Frame for the opening where players take the ball out after a goal.
- Cutout in an 18 mm MDF end board: 146.2 × 61.2 mm with 30.1 mm corner radii. All positions count from its centre.
- The board's lower edge is 78 mm below.
- Inside, the 35 mm ball rolls slowly down a padded floor whose surface lies about 38 mm below the centre where the ball comes to rest. It should stop there in sight, not drop on the player's feet.
- Fingers reach in from outside, so no sharp edges.
- No shot reaches it; only hands and a rolling ball do.
- The cutout's raw edge must be covered through the full thickness.
- Indoor use, 10,000 a year.

Since nothing hits it hard, a thin black ABS moulding is enough, glued into the cutout.

The spigot is 146 × 61 mm, 0.1 mm free all round, and 18 mm long, so it lines the whole board edge. Its wall starts at 2 mm and thins slightly for draft.

The face is 160 × 75 mm and 3 mm thick, and laps the board by about 7 mm at its ends. Its outline has a shallow waist, where the lap is still over 4 mm. The opening is 140 mm wide, 55 mm high at the ends and 50 mm at the waist: room for a 35 mm ball and the fingers around it.

The spigot's lower inside face lies almost 29 mm below the centre, about 10 mm above the padded floor, and that sill stops the slow ball. The front edges are rounded to 2.5 mm for the hand.

CAD program (CadQuery, mm):

```python
"""Return bezel."""

import math

import cadquery as cq

BOARD = 18
WALL = 2.5
DRAFT = 0.6
COVER_T = 3
BEZEL_W = 160
BEZEL_H = 75
BEZEL_R = 37
BEZEL_LAP = 7
BEZEL_WAIST = 7


def bezel_outline(inset):
    return (
        cq.Sketch()
        .rect(BEZEL_W - 2 * inset, BEZEL_H - 2 * inset)
        .vertices()
        .fillet(BEZEL_R - inset)
    )


def waisted_plate(inset):
    centre = (BEZEL_W - BEZEL_H) / 2
    radius = BEZEL_H / 2 - inset
    waist = math.radians(BEZEL_WAIST)
    x = centre - radius * math.sin(waist)
    y = radius * math.cos(waist)
    y_mid = y - x * math.tan(waist / 2)
    return (
        cq.Workplane("XY")
        .moveTo(x, -y)
        .threePointArc((centre + radius, 0), (x, y))
        .threePointArc((0, y_mid), (-x, y))
        .threePointArc((-centre - radius, 0), (-x, -y))
        .threePointArc((0, -y_mid), (x, -y))
        .close()
        .extrude(COVER_T)
    )


bezel = (
    waisted_plate(0)
    .cut(waisted_plate(BEZEL_LAP + COVER_T))
    .faces(">Z")
    .edges()
    .fillet(WALL)
)

# spigot, its wall thinning from both sides towards the tip
spigot = (
    cq.Workplane("XY")
    .placeSketch(bezel_outline(BEZEL_LAP))
    .extrude(-BOARD, taper=DRAFT)
)
bore = (
    cq.Workplane("XY")
    .placeSketch(bezel_outline(BEZEL_LAP + 2))
    .extrude(-BOARD, taper=-DRAFT)
)

result = bezel.union(spigot.cut(bore))
```
